Each crank of a cross trainer is a 16 mm steel bar that needs a smooth cover on its outer side; 8,000 covers a year. Measure along the crank from the axle, and outward from its inner face. The axle's end screw stands 24.4 mm high, and a clamp bolt across the crank at −24 mm reaches 39 mm from the centre line. At 254 mm a pin 31 mm across comes out, and a cover on the arm turns about it, its near face at 31 mm. The crank is 52 mm wide up to 20 mm, and tapers to 40 mm at its rounded end, at 275 mm. The crank offers two 3.9 mm holes at 70 and 190 mm on its centre line, and an M4 thread in one long edge, at 99 mm and half thickness, tilted 3.6° toward the pin. Shoes will knock the cover.

In height, only 6.6 mm separates the axle's screw from the arm's cover. At 28 mm high with a 2.5 mm wall, the cover clears the screw by 1.1 mm and the arm's cover by 3 mm. The fixing screw goes in through the side, into the crank's edge, so no screw head stands on the outer face.

The cover is injection moulded in ABS, which takes knocks. It tapers from 110 mm wide at the axle end, which clears the clamp bolt, to 69 mm where the far end's corners begin. A 33 mm hole leaves 1 mm all round the pin.

Two pegs rest on the crank's face, and their 3.4 mm tips enter the 3.9 mm holes. This places the cover and leaves room for moulding shrinkage. Each peg is a cross of 1.2 mm ribs, 10 mm across, from the wall down to the crank's face. About 15 mm² of it rests there, which crushes at roughly 660 N. A round peg 4.1 mm across would rest on only 0.1 mm all round, and a shoe's knock of roughly 60 N could push it into the hole. It would also be 4.3 mm thick where it meets the 2.5 mm wall, and leave sink marks on the outer face; the ribs are 1.4 mm thick there. The same ribs, trimmed to a 3.4 mm circle, go on into the hole as the peg's tip; a full round tip would overhang the gaps between the ribs and lock the cover in the mould. Two 1.2 mm ribs beside the M4 screw reach from the side wall to the crank and take its pull, so the wall isn't drawn in. The side hole is drilled after moulding, which saves a slide in the tool.

CAD program (CadQuery, mm):

```python
"""Crank cover."""

from math import hypot, radians, tan
import cadquery as cq

WALL, DRAFT = 2.5, 1.5  # the cover's wall, and the draft of its sides in degrees
CLEAR = 4.6
CRANK = 254
CRANK_HUB = 26
CRANK_T = 16
CRANK_PEGS = (70, 190)
PIN_SHOULDER = 31
CRANK_COVER_H = 28

CRANK_COVER = [(-95, 57, 30), (286, 33, 22)]  # x, half width and corner radius at each end
(X0, Y0, R0), (X1, Y1, R1) = CRANK_COVER
COVER_SCREW = cq.Plane(
    origin=(100, 44.62, CRANK_T / 2), xDir=(X0 - X1, Y0 - Y1, 0), normal=(Y0 - Y1, X1 - X0, 0)
)  # on the cover's far side


def cover_plan(inset=0):
    """The cover's rounded outline, drawn in by inset."""
    slope = (Y0 - Y1) / (X1 - X0)
    x0, x1 = X0 + inset, X1 - inset
    y0, y1 = (Y0 - slope * (x - X0) - inset * hypot(1, slope) for x in (x0, x1))
    return (
        cq.Sketch()
        .polygon([(x0, -y0), (x1, -y1), (x1, y1), (x0, y0), (x0, -y0)])
        .vertices("<X")
        .fillet(R0 - inset)
        .reset()
        .vertices(">X")
        .fillet(R1 - inset)
        .reset()
    )


def crank_cover_form(inset=0):
    """A drafted block with a rounded top edge; with inset, the room inside it."""
    z0, z1 = -1 if inset else 0, CRANK_COVER_H - inset
    top = cover_plan(inset + (z1 - z0) * tan(radians(DRAFT)))
    return (
        cq.Workplane("XY", origin=(0, 0, z0))
        .placeSketch(cover_plan(inset), top.moved(cq.Location(cq.Vector(0, 0, z1 - z0))))
        .loft(ruled=True)
        .faces(">Z")
        .edges()
        .fillet(12 - inset)
    )


def crank_cover_shell():
    """Two pegs place it on the crank; two ribs carry its screw's pull."""
    shell = crank_cover_form().cut(crank_cover_form(WALL))
    shell = shell.cut(
        cq.Workplane("XY", origin=(CRANK, 0, -1)).circle((PIN_SHOULDER + 2) / 2).extrude(CRANK_COVER_H + 2)
    )

    peg_top = CRANK_COVER_H - 1
    peg = (
        cq.Workplane("XZ")
        .polyline(
            [
                (0, CRANK_T - 5),
                (1.7 - 5 * tan(radians(1)), CRANK_T - 5),
                (1.7, CRANK_T),
                (5, CRANK_T),
                (5 + (peg_top - CRANK_T) * tan(radians(0.6)), peg_top),
                (0, peg_top),
            ]
        )
        .close()
        .revolve(360, (0, 0, 0), (0, 1, 0))
    )
    # only a cross of thin ribs is left of the round form, so that the outer face doesn't sink
    tip, root = (0.6 + (z - CRANK_T) * tan(radians(0.6)) for z in (CRANK_T - 5, peg_top))
    blade = (
        cq.Workplane("XZ")
        .workplane(offset=-6)
        .polyline([(-tip, CRANK_T - 5), (tip, CRANK_T - 5), (root, peg_top), (-root, peg_top)])
        .close()
        .extrude(12)
    )
    peg = peg.intersect(blade.union(blade.rotate((0, 0, 0), (0, 0, 1), 90)))
    for x in CRANK_PEGS:
        shell = shell.union(peg.translate((x, 0, 0)))

    # the crank's tapering arm, with 0.2 of play
    arm = (
        cq.Workplane("XY")
        .polyline(
            [
                (20, -CRANK_HUB - 0.2),
                (CRANK + 21, -20.2),
                (CRANK + 21, 20.2),
                (20, CRANK_HUB + 0.2),
            ]
        )
        .close()
        .extrude(30, taper=0.55)
    )
    room = crank_cover_form(1)
    low, high = -CRANK_T / 2, 21
    foot, head = 0.6, 0.6 + (high - low) * tan(radians(0.6))
    for x in (-3.1, 3.1):
        rib = (
            cq.Workplane(COVER_SCREW)
            .workplane(offset=-24)
            .polyline([(x - foot, low), (x + foot, low), (x + head, high), (x - head, high)])
            .close()
            .extrude(26)
        )
        shell = shell.union(rib.intersect(room).cut(arm))
    return shell


screw_hole = cq.Workplane(COVER_SCREW).workplane(offset=-4).circle(CLEAR / 2).extrude(5)

result = crank_cover_shell().cut(screw_hole)
```
